A six-axis arm stands on a 270 mm square pedestal plate, and this part joins the plate to the arm's first joint. Heights count from the plate. The plate has four M8 threads on a 192 mm circle at 45°, and two 8 mm dowels on the same circle at 0° and 180° that stand 8 mm proud. The joint's flange rests its shoulder 84 mm up. Its spigot hangs down from there, 155.93 mm across and 15 mm long, with twelve M5 radial threads and one 5 mm radial dowel, all 8 mm below the shoulder. The joint is 170 mm across outside. Leads rise through the middle. Twisting and tipping each reach 433 Nm. Forty a year, painted surroundings, weld spatter.

The part is a hollow column with a wider foot, so I turn it from thick 6061 tube, then mill the screw pockets and drill in a jig.

The top is bored 156 mm, 16 mm deep, so the spigot centres and the shoulder seats before the spigot bottoms. Twelve countersunk M5 holes and a 5.02 mm dowel hole go through the 7 mm wall there. Below, the bore is 150 mm, which leaves a 10 mm wall and room for the leads.

The foot is 220 mm across and runs up into the 170 mm body. Each M8 screw sits in a 16 mm wide pocket open to the outside, so a straight key reaches it. The pockets stop 3 mm short of the body's surface.

Tipping pulls a screw most when the arm leans straight away from it: 433 / (2 x 0.096) = 2.3 kN, against about 15 kN of preload. Friction holds 4 x 15 kN x 0.15 x 0.096 m = 860 Nm of twist.

CAD program (build123d, mm):

```python
"""Arm base."""

import math
from dataclasses import dataclass
from functools import cache
from build123d import *

CLEAR = {3: 3.4, 4: 4.5, 5: 5.5, 6: 6.6, 8: 9, 10: 11}
SINK = 2.24  # an ISO 10642 head, in thread diameters
LEAD_IN = 0.5
DOWEL_D, PIN_PLAY = 8, 0.02  # the plate's dowels, whose holes here are 0.05 larger; and how much larger the radial dowel's hole is reamed
BASE_D, BASE_H, BASE_FOOT, BASE_CONE, BASE_PCD = 220, 84, 14, 68, 192
BASE_POCKET_D, BASE_POCKET_Z = 16, 12
SOCKET_DEPTH = 16
SCREW_SETBACK = 8
BOARD_T = 2
STANDOFF = 10
LEAD_ANGLE = 150


@dataclass(frozen=True)
class Knuckle:
    """A cast housing: a barrel along -Z from its front face, and a neck along +X."""

    d: float
    wall: float
    to_neck: float  # from the front face to the neck's axis
    length: float
    corner: float
    cap_d: float
    crown: float
    blend: float
    neck_d: float
    to_mouth: float  # from the barrel's axis to the neck's mouth


@dataclass(frozen=True)
class Socket:
    """A bore that takes the next link's spigot, with countersunk radial screws and a radial dowel of the same size."""

    outside: float
    bore: float
    spigot_wall: float
    screw: float
    screw_length: float
    screws: int


@dataclass(frozen=True)
class Size:
    """One size of joint; Z runs from the housing's front face toward the output. All of it lies inside."""

    name: str
    shell: Knuckle
    socket: Socket
    gear_d: float  # the strain wave gear's flange
    gear_t: float
    gear_pcd: float
    gear_screw: tuple  # diameter, length, count
    gear_length: float
    body_d: float  # gear body and stator
    out_d: float
    out_pcd: float
    out_screw: tuple
    web: float  # of the output flange
    ring_t: float  # of the housing's shoulder
    motor_wall: float
    stator_l: float
    rotor_d: float
    hub_d: float  # the shaft in the wave generator
    bearing: tuple  # bore, outside, width, inner ring's outside
    tube: tuple  # the cable tube's outside and bore
    brake: tuple  # diameter, thickness, screw circle, screw, screw length
    ring_seat: float  # of the motor's encoder ring on the shaft
    motor_lead: float  # the diameter of each of its three wires
    neck_way: float  # how far from the axis the leads turn into the neck

    z_gear = property(lambda j: -j.gear_screw[0] - 1)
    z_flange = property(lambda j: j.z_gear - j.gear_t)
    z_shoulder = property(lambda j: j.z_flange - j.gear_screw[0])
    z_stator = property(lambda j: -j.gear_length - 3 - j.stator_l)
    z_wall = property(lambda j: j.z_stator - 2)
    z_bearing = property(lambda j: j.z_wall - 2)
    z_brake = property(lambda j: j.z_bearing - j.bearing[2])
    z_posts = property(lambda j: j.z_brake - j.brake[1])
    z_board = property(lambda j: j.z_posts - STANDOFF)
    motor_d = property(lambda j: j.body_d + 2 * j.motor_wall)
    shoulder_d = property(lambda j: j.motor_d + 2)
    collar_d = property(lambda j: (j.socket.outside + j.socket.bore) / 2)
    lead_at = property(lambda j: polar(j.body_d * 0.4 + 1, LEAD_ANGLE))
    z_plugs = property(lambda j: j.z_board - BOARD_T)
    flats = property(lambda j: j.ring_seat + 0.2)  # across the two that drive the brake disc
    pin = property(lambda j: (j.gear_screw[0], 2 * j.web, j.gear_screw[0] - 1))  # head, length, shank: one diamond pin clocks both housings on the gear, and one the flange
    case_pin_at = property(lambda j: (j.gear_pcd / 2, 0))
    out_pin_angle = property(lambda j: 180 / j.out_screw[2])
    out_pin_at = property(lambda j: polar(j.out_pcd / 2, j.out_pin_angle))


LARGE = Size("Large", Knuckle(170, 6, 95, 180, 60, 96, 6, 6, 170, 102), Socket(170, 156, 10, 5, 16, 12),
             gear_d=142, gear_t=17, gear_pcd=132, gear_screw=(5, 30, 12), gear_length=48, body_d=110,
             out_d=104, out_pcd=84, out_screw=(8, 20, 12), web=8, ring_t=12, motor_wall=4, stator_l=36, rotor_d=70,
             hub_d=36, bearing=(25, 37, 7, 28.8), tube=(17, 14), brake=(80, 18, 70, 4, 25), ring_seat=22, motor_lead=2.4, neck_way=70)
DOWN = (Align.CENTER, Align.CENTER, Align.MAX)
FLIP = Rot(180, 0, 0)


def polar(radius, angle):
    return radius * math.cos(math.radians(angle)), radius * math.sin(math.radians(angle))


def circle_of(pcd, count, start=0):
    return [polar(pcd / 2, start + 360 * k / count) for k in range(count)]


def outline(points, plane=Plane.XY):
    """A face through points (u, v); a third number rounds that corner."""
    with BuildSketch() as sketch:
        with BuildLine():
            Polyline(*[p[:2] for p in points], close=True)
        make_face()
        for radius in {p[2] for p in points if len(p) > 2}:
            spots = [p for p in points if p[2:] == (radius,)]
            fillet([v for v in sketch.vertices() if any(math.dist(p[:2], (v.X, v.Y)) < 1e-6 for p in spots)], radius)
    return plane * sketch.sketch


def turned(points):
    """A half section (diameter, z), to be revolved about Z."""
    return outline([(p[0] / 2, *p[1:]) for p in points], Plane.XZ)


def revolved(section):
    with BuildPart() as part:
        revolve(turned(section), Axis.Z)
    return part.part


def bore(d, depth):
    Cylinder(d / 2, depth, align=DOWN, mode=Mode.SUBTRACT)


@cache
def countersink(d, depth):
    return revolved([(0, 1), (SINK * d, 1), (SINK * d, 0), (CLEAR[d], (CLEAR[d] - SINK * d) / 2), (CLEAR[d], -depth), (0, -depth)])


def countersunk(d, depth):
    """A clearance hole for an ISO 10642 screw whose head lies flush."""
    add(countersink(d, depth), mode=Mode.SUBTRACT)


def on_face(points, z, under=False):
    """Places on a level face, with Z out of the metal."""
    return [Pos(*p, z) * (FLIP if under else Pos()) for p in points]


def outward(radius, z, angle=0):
    """A place on a cylinder about Z, with its own Z outward."""
    return Rot(0, 0, angle) * Pos(radius, 0, z) * Rot(0, 90, 0)


def radial(socket, z, radius=None):
    """The place of a socket's dowel, and after it those of its screws."""
    angles = [0] + [(k + 0.5) * 360 / socket.screws for k in range(socket.screws)]
    return [outward(radius or socket.outside / 2 - 0.2, z, angle) for angle in angles]


def socket_holes(socket, seats):
    (pin, *screws), depth = seats, (socket.outside - socket.bore) / 2 + 1
    with Locations(screws):
        countersunk(socket.screw, depth)
    with Locations(pin * Pos(0, 0, 1)):
        bore(socket.screw + PIN_PLAY, depth + 1)


BASE_SCREWS, BASE_DOWELS = circle_of(BASE_PCD, 4, 45), circle_of(BASE_PCD, 2)


def socket_section(socket, z, way=1):
    """From the mouth at z to the floor of a socket."""
    return [(socket.bore + 2 * LEAD_IN, z), (socket.bore, z + way * LEAD_IN), (socket.bore, z + way * SOCKET_DEPTH)]


BASE_BORE, BASE_PIN_DEPTH = 150, 10
BASE_SECTION = [(BASE_BORE, 0), (BASE_D - 1, 0), (BASE_D, 0.5), (BASE_D, BASE_FOOT, 10), (LARGE.shell.d, BASE_CONE - 4, 30), (LARGE.shell.d, BASE_H),
                *socket_section(LARGE.socket, BASE_H, -1), (BASE_BORE, BASE_H - SOCKET_DEPTH)]


@cache
def make_arm_base():
    with BuildPart() as base:
        revolve(turned(BASE_SECTION), Axis.Z)
        with BuildSketch(Plane.XY.offset(BASE_POCKET_Z)):
            with PolarLocations(BASE_PCD / 2 + BASE_POCKET_D, 4, 45):
                SlotCenterToCenter(2 * BASE_POCKET_D, BASE_POCKET_D)
        extrude(amount=BASE_H, mode=Mode.SUBTRACT)
        with Locations(on_face(BASE_SCREWS, BASE_POCKET_Z)):
            bore(CLEAR[8], BASE_POCKET_Z)
        with Locations(on_face(BASE_DOWELS, 0, under=True)):
            bore(DOWEL_D + 0.05, BASE_PIN_DEPTH)
        socket_holes(LARGE.socket, radial(LARGE.socket, BASE_H - SCREW_SETBACK))
    return base.part


result = make_arm_base()
```
